Behind the 370 W motor of a screw jack turns a plastic fan 108 mm across, and a cowl must keep fingers out of it, let air in from the rear and guide that air forward over the motor's fins. Taking the joint between motor frame and rear shield as datum, three ears on a 132.6 mm circle, one of them at the top, carry M4 threads 8 mm behind it; the fan runs from 33 to 55 mm behind it, the shaft ends at 59 mm, and the jack's length limit allows 81 mm. The jack works indoors in dust, and 1,000 cowls are wanted each year.

Guard and air duct can be one thin shell, so the cowl is drawn from 1 mm DC01 sheet, then pierced, trimmed and painted. It is 135 mm across and 81 mm deep, shallow enough for one stroke, and the 35 mm corner radius lets the sheet flow without tearing. The same curve turns the air forward.

The inside is 133 mm across, so the cowl slides over the ears with 0.2 mm a side. Three 4.5 mm holes, 8 mm from the open edge, take the M4 screws.

Air enters through 80 square holes of 6 mm at 8 mm pitch, which together open about 80 x 35 = 2,800 mm². A finger does not pass a 6 mm hole, and the end wall stands 25 mm behind the fan. The 2 mm bars between the holes keep the grille in one piece with the shell.

CAD program (CadQuery, mm):

```python
"""Fan cowl. z runs rearward from the motor's flange face, so the joint between frame and rear shield lies at z = 145; y is up."""

import math

import cadquery as cq

FRAME_Z = (30, 145)
COWL_D, COWL_T, COWL_END, COWL_R, COWL_SCREW_Z, COWL_ANGLES = 135, 1, 226, 35, 153, (90, 210, 330)
GRILLE, GRILLE_PITCH, GRILLE_D = 6, 8, 80
M4_HOLE = 4.5


def grille():
    """The centres of the cowl's air inlets."""
    count = GRILLE_D // GRILLE_PITCH
    steps = [GRILLE_PITCH * (i - (count - 1) / 2) for i in range(count)]
    return [(x, y) for x in steps for y in steps if math.hypot(x, y) < GRILLE_D / 2]


def cowl_form(under=0, start=FRAME_Z[1]):
    """The solid that lies so far under the cowl's outside."""
    return (
        cq.Workplane("XY", origin=(0, 0, start))
        .circle(COWL_D / 2 - under)
        .extrude(COWL_END - under - start)
        .faces(">Z")
        .edges()
        .fillet(COWL_R - under)
    )


inlets = (
    cq.Workplane("XY", origin=(0, 0, COWL_END - 5))
    .pushPoints(grille())
    .rect(GRILLE, GRILLE)
    .extrude(5)
    .edges("|Z")
    .fillet(1)
)
screw_hole = cq.Workplane("YZ", origin=(COWL_D / 2, 0, COWL_SCREW_Z)).circle(M4_HOLE / 2).extrude(-3)

cowl = cowl_form().cut(cowl_form(COWL_T)).cut(inlets)
for a in COWL_ANGLES:
    cowl = cowl.cut(screw_hole.rotate((0, 0, 0), (0, 0, 1), a))

result = cowl
```
